- Stops a tong blade from being driven back into its holder when the tongs push against a billet.
- It sits in the right-angled corner between the blade's inner face and the flat front of the holder.
- Worst push: 134 kN on the pair of jaws, so 67 kN on this part if nothing else helps.
- In height there are 235 mm from the blade's centreline to a cover plate that juts out over the corner.
- It must be joined to the blade for good, and survive heat, scale and knocks.
- 12 a year.

A solid block in the corner does the job: the blade pushes it, and it pushes the holder. I make it 230 mm long, which leaves 5 mm below the cover plate when it starts at the centreline.

The section is 50 × 44 mm with corners rounded to 12 mm. Its flat against the holder is then 44 - 24 = 20 mm wide, and 67,000/(20 × 230) gives 15 MPa, which is little for S355. The round corner along the blade leaves a groove for the weld.

Bar of this section isn't stocked, and 12 × 230 mm is only 2.8 m a year, far too little to have it rolled. So, as drawn, each block is sawn from 50 mm square bar, milled down to 44 mm on one side, and its four long corners are milled to the 12 mm radius. That is more work than a bevel, and only one of the corners makes the groove. The section should be changed to the plain 50 mm square, with a 12 mm bevel on the two edges along the blade: one for the weld, the other to clear any weld in the corner. The flat against the holder then grows to 50 - 12 = 38 mm. There are no holes or screws to shake loose.

CAD program (CadQuery, mm):

```python
"""Jaw wedge."""

import cadquery as cq

result = cq.Workplane("XY").box(50, 44, 230, centered=(True, True, False)).edges("|Z").fillet(12)
```
